This lever passes an elastic pull to the wrist of a hand orthosis and ends the wrist's extension. Taking the base pivot as datum, it sits on a sleeve with a 5.06 mm knurled seat, and holds a cross pin with a 3.03 mm seat, 18 mm away, on which a control link and the elastic cord pull. At the end of extension the cross pin stands 14.9 mm behind and 10.1 mm above the pivot, and the lever must land on a floor 6.5 mm below the pivot, between screw heads that leave 11.9 to 18.1 mm behind it free; from there it turns 90° forwards. The link runs beside the lever, 2.8 mm from middle to middle, and at the end of extension its line passes 8.8 mm from the pivot. The wearer can then lean on it with 4 N m, and the cord adds 0.6 N m. It is used indoors, near sweat; 30 a year.

The landing place decides the shape. I aim for 15 mm behind the pivot, midway between the screw heads, where the floor pushes back with 4.6 N m / 15 mm = 307 N.

At that moment the cross pin is almost straight above the landing point. So I run a heel from the pin's eye down to the floor, not from the hub. Link, cord and floor forces then meet at the eye, and the arm to the hub carries hardly any bending in the plate's plane. The heel is a strut at least 5 mm wide in 3 mm plate: 307/15 = 20 MPa.

Sideways the arm bears more, as the link runs beside it. Under the wearer's weight the link pushes with 4 N m / 8.8 mm = 455 N, which makes 455 N × 2.8 mm = 1.27 N m. The arm is about 8 mm wide, so its section modulus is 8 × 3²/6 = 12 mm³, and the stress 1270/12 = 106 MPa.

That is low enough for 5052-H32, which bears 160 MPa before it yields, laser-cut. The holes are drilled and reamed to 5 and 3 mm, for press fits on sleeve and pin. Both eyes keep 2 mm of wall. The heel ends in a 2.5 mm radius, and the inner corner between heel and arm has the same radius.

The part in OpenSCAD (millimetres):

```openscad
// Crank. The origin lies on the base pivot, and x runs to the cross pin: at the end of extension it points backwards, 34 degrees upwards.

$fn = 96;

WRIST_STOP = 30;
SHELL_TOP = -13;
RAIL_T = 5;
RAIL_TOP = SHELL_TOP + RAIL_T;
BASE_SCREWS = [-9, -21];
SHEET = 1.5;
ARM_L = 18;
REAR_ARM_ANGLE = 128;
HAND_ANGLE = 12;
HEEL_R = 2.5;
COUPLER_T = 3;
COUPLER_R = 3.5;
COUPLER_HUB_R = 4.5;
PIN_HOLE = 3;
HUB_HOLE = 5;
eps = 0.01;

CRANK_HEEL = [(BASE_SCREWS[0] + BASE_SCREWS[1]) / 2, RAIL_TOP + SHEET + HEEL_R];
CRANK_HEEL_ANGLE = HAND_ANGLE - WRIST_STOP - REAR_ARM_ANGLE;
CRANK_PINS = [[ARM_L, 0]];

// A plate on a hub, with an eye for each control link.
module lever(pins) {
    difference() {
        linear_extrude(COUPLER_T) children();
        translate([0, 0, -eps]) cylinder(d = HUB_HOLE, h = COUPLER_T + 2 * eps);
        for (pin = pins)
            translate([pin[0], pin[1], -eps]) cylinder(d = PIN_HOLE, h = COUPLER_T + 2 * eps);
    }
}

module eye() {
    translate(CRANK_PINS[0]) circle(COUPLER_R);
}

module outline() {
    // Round the inner corner between the two arms.
    offset(r = -HEEL_R) offset(delta = HEEL_R) {
        hull() {
            circle(COUPLER_HUB_R);
            eye();
        }
        hull() {
            eye();
            rotate(CRANK_HEEL_ANGLE) translate(CRANK_HEEL) circle(HEEL_R);
        }
    }
}

lever(CRANK_PINS) outline();
```
